Below the bearings of a vertical spindle, this part hangs a 36 mm gearmotor in line with the shaft and also retains the lower bearing. Distances run down from the housing's flat underside, which has four M4 threads, at 45° to the front, on a 54 mm circle round a 42 mm bore: the bearing's outer ring ends 2 mm above that face, and a shim of nominally 0.2 mm, picked at assembly, goes under it; a 32 mm nut on the spindle reaches down to 7.6 mm; a 20 mm coupling has set screws at 27 and 41 mm, reached from the front; and the motor's face, with a 22 mm pilot and four M3 threads on a 28 mm circle, lies at 54 mm. At 15 mm a 6 mm locking bar enters from behind and an M5 × 0.5 switch looks at the spindle from the right; the torque peaks at 2 Nm, all of it stands inside a 70 mm bore, and one is needed yearly.

Motor and spindle must share one axis, so the bell is turned from 6061-T6, with its spigot, flange and motor pilot all concentric.

**Top.** A spigot of 41.95 mm rises 1.8 mm into the bearing bore. With a shim of exactly 0.2 mm it would only touch the outer ring, as 1.8 + 0.2 = 2 mm. The shim is therefore picked 0.02 to 0.05 mm thicker than the gap measured at assembly, so that the flange screws clamp the bearing as they hold the bell. The flange is 64 mm across and 6 mm thick. At 2 Nm each of its four screws carries 2000 / 27 / 4 = 19 N.

**Wall.** A 36 mm bore clears the nut by 2 mm all round. The outside is 44 mm, so the wall is 4 mm.

**Floor.** It is 4 mm thick, with a 22.05 mm hole for the motor's pilot.

**Openings.** Two 6 mm holes in front admit a key to the coupling, and a 6.5 mm hole behind passes the bar. The switch screws into the wall, where a flat recess 11 mm across and 0.8 mm deep seats its nut.

The model, in OpenSCAD:

```openscad
// Motor bell. z points up and the front is -Y; the housing's underside, from which the stated distances run down, lies at z = 69.

$fn = 192;
eps = 0.01;

CLEAR_M3 = 3.4;  // ISO 273, medium
CLEAR_M4 = 4.5;
LEAD_IN = 0.3;
PILOT_PLAY = 0.05;
SHIM_T = 0.2;
SWITCH_D = 5;
BODY_H = 76;
CONE_H = 31;
CONE_TOP = BODY_H + CONE_H;
CONE_SPIGOT = 7;
CONE_LIP = 4;
CONE_MOUTH = 36;
MAIN_D = 42;
MAIN_W = 12;
SPACER_L = 8;
UPPER_BEARING = CONE_TOP - CONE_LIP - MAIN_W;
LOWER_BEARING = UPPER_BEARING - SPACER_L - MAIN_W;
KM_T = 9.6;
KM_OVER = 2.4;
INDEX_L = 10;
BELL_LOCK_D = 6.5;
HOME_SEAT_D = 11;  // for the home switch's nut
HOME_SEAT = 0.8;
SPINDLE_THREAD_AT = LOWER_BEARING - KM_T - KM_OVER;
LOCK_AT = SPINDLE_THREAD_AT - INDEX_L / 2;
BELL_AT = 15;
BELL_D = 44;
BELL_FLOOR = 4;
BELL_FLANGE_D = 64;
BELL_FLANGE_T = 6;
BELL_BOLT_R = 27;
BELL_KEY_HOLE = 6;
BELL_SEAT = BODY_H - CONE_SPIGOT;
GEAR_PILOT_D = 22;
GEAR_BOLT_R = 14;
DRIVE_COUPLING_AT = 23;
DRIVE_COUPLING_SCREWS = [5, 19];

BELL_UNDER = BELL_SEAT - BELL_FLANGE_T;
BELL_TOP = LOWER_BEARING - SHIM_T;
BELL_EDGE = 0.5;  // chamfer of the outer edges
GEAR_PILOT_R = (GEAR_PILOT_D + PILOT_PLAY) / 2;
MAIN_R = (MAIN_D - PILOT_PLAY) / 2;

// A half section (r, z) to revolve about Z.
BELL_PROFILE = [
    [GEAR_PILOT_R, BELL_AT + LEAD_IN],
    [GEAR_PILOT_R + LEAD_IN, BELL_AT],
    [BELL_D / 2 - BELL_EDGE, BELL_AT],
    [BELL_D / 2, BELL_AT + BELL_EDGE],
    [BELL_D / 2, BELL_UNDER],
    [BELL_FLANGE_D / 2 - BELL_EDGE, BELL_UNDER],
    [BELL_FLANGE_D / 2, BELL_UNDER + BELL_EDGE],
    [BELL_FLANGE_D / 2, BELL_SEAT - BELL_EDGE],
    [BELL_FLANGE_D / 2 - BELL_EDGE, BELL_SEAT],
    [MAIN_R, BELL_SEAT],
    [MAIN_R, BELL_TOP - BELL_EDGE],
    [MAIN_R - BELL_EDGE, BELL_TOP],
    [CONE_MOUTH / 2 + LEAD_IN, BELL_TOP],
    [CONE_MOUTH / 2, BELL_TOP - LEAD_IN],
    [CONE_MOUTH / 2, BELL_AT + BELL_FLOOR],
    [GEAR_PILOT_R, BELL_AT + BELL_FLOOR]
];

// Four vertical through holes on a bolt circle, in a plate from z up to z + t.
module bolt_holes(r, d, z, t) {
    for (a = [45 : 90 : 315])
        rotate([0, 0, a])
            translate([r, 0, z - eps])
                cylinder(d = d, h = t + 2 * eps);
}

// A hole along +z that enters the bell's outside to the given depth.
module wall_hole(d, depth = BELL_D / 6) {
    translate([0, 0, BELL_D / 2 - depth])
        cylinder(d = d, h = depth + eps);
}

difference() {
    rotate_extrude()
        polygon(BELL_PROFILE);

    // Gearmotor screws
    bolt_holes(GEAR_BOLT_R, CLEAR_M3, BELL_AT, BELL_FLOOR);

    // Flange screws
    bolt_holes(BELL_BOLT_R, CLEAR_M4, BELL_UNDER, BELL_FLANGE_T);

    // Key holes
    for (z = DRIVE_COUPLING_SCREWS)
        translate([0, 0, DRIVE_COUPLING_AT + z])
            rotate([90, 0, 0])
                wall_hole(BELL_KEY_HOLE);

    // Hole for the tommy bar
    translate([0, 0, LOCK_AT])
        rotate([-90, 0, 0])
            wall_hole(BELL_LOCK_D);

    // Home switch thread
    translate([0, 0, LOCK_AT])
        rotate([0, 90, 0]) {
            wall_hole(SWITCH_D);
            wall_hole(HOME_SEAT_D, HOME_SEAT);
        }
}
```
